- Holds a block of sprung contact pins in the middle of a robot's grapple, so that they meet a flat board on the fixture. Two an arm, 8 a year.
- Datum: the mounting face, z = 0, on the grapple's axis. Sizes in mm.
- Below: a three-legged carrier with a round recess Ø52.2, 1 deep. Three M3 screws at radius 22.5, at 30°, 150° and 270°, come down through everything into it.
- Pin block: 46 × 15 × 3, corners R2, with 27 pins that stand 9.4 above its top when free; stroke 2.3. Its leads leave downward.
- On the block lies an insulating disc, Ø55.8 × 5.4, flush with the rim.
- Fixture board: when latched, its lands lie between z = 22.1 and 23.9.
- Open claws come in to radius 33.6 around z = 10.

The height of the pins is the point of this piece. With the block's top at z = 14.6 the free tips stand at 24.0, so the board presses them in by 0.1 to 1.9 mm of their 2.3 mm stroke.

The insulating disc lies on that same level in a Ø56 bore, 5.4 mm deep, which puts the rim at z = 20. The rim is Ø63: 3.5 mm of wall around the disc, and 2.1 mm clear of the open claws. Below z = 6 the boss narrows to Ø52, which drops into the carrier's recess and centres it.

It is turned from 7075 bar, so the seat, bore and foot are round and true to each other. Then a window is milled. Its upper part, 48 × 16.5 and 3 mm deep, takes the block. The part below is only 41 mm long, which leaves a ledge under each end of the block and lets the leads out. Three Ø3.4 holes pass the screws.

The model, in FreeCAD:

```python
"""Contact boss. Drawn on the grapple's z: the mounting face, z = 0 in the brief, is at z = 176 here."""

import math
import FreeCAD as App
import Part
from FreeCAD import Vector


def polar(radius, angle):
    return radius * math.cos(math.radians(angle)), radius * math.sin(math.radians(angle))


CLEAR = {3: 3.4, 4: 4.5, 5: 5.5, 6: 6.6, 8: 9.0}
LEAD = 0.5  # lead-in chamfer
GUIDES = (30, 150, 270)
BOSS_R, BOSS_NECK_R, BOSS_Z = 31.5, 26, (176, 182, 196)
INSERT_R = 28
INSERT_Z = 190.6
INSERT_HOLES = [polar(22.5, guide) for guide in GUIDES]
PIN_BLOCK = (46, 15, 3)
PIN_LEDGE = 2.5


def chamfered(corners):
    """An outline in which each corner (a, b, chamfer) is broken."""
    points = []
    for before, corner, after in zip(corners[-1:] + corners[:-1], corners, corners[1:] + corners[:1]):
        if len(corner) == 2:
            points.append(corner)
            continue
        for other in (before, after):
            share = corner[2] / math.dist(corner[:2], other[:2])
            points.append(tuple(c + (o - c) * share for c, o in zip(corner[:2], other)))
    return points


def turned(corners):
    """Revolves a half section of (radius, z) corners."""
    points = [Vector(r, 0, z) for r, z in chamfered(corners)]
    face = Part.Face(Part.makePolygon(points + points[:1]))
    return face.revolve(Vector(0, 0, 0), Vector(0, 0, 1), 360)


def rounded_block(length, width, radius, start, end):
    block = Part.makeBox(length, width, end - start, Vector(-length / 2, -width / 2, start))
    return block.makeFillet(radius, [e for e in block.Edges if e.BoundBox.ZLength > 1])


CONTACT_BOSS = [(7, BOSS_Z[0]), (BOSS_NECK_R, BOSS_Z[0], 0.3), (BOSS_NECK_R, BOSS_Z[1]), (BOSS_R, BOSS_Z[1], LEAD), (BOSS_R, BOSS_Z[2], 1), (INSERT_R, BOSS_Z[2], LEAD),
                (INSERT_R, INSERT_Z), (7, INSERT_Z)]

part = turned(CONTACT_BOSS)
for floor, length in ((INSERT_Z - PIN_BLOCK[2], PIN_BLOCK[0] + 2), (BOSS_Z[0], PIN_BLOCK[0] - 2 * PIN_LEDGE)):
    part = part.cut(rounded_block(length, PIN_BLOCK[1] + 1.5, 3.2, floor, INSERT_Z))
for x, y in INSERT_HOLES:
    part = part.cut(Part.makeCylinder(CLEAR[3] / 2, INSERT_Z - BOSS_Z[0], Vector(x, y, BOSS_Z[0])))

result = part.removeSplitter()
Part.show(result)
```
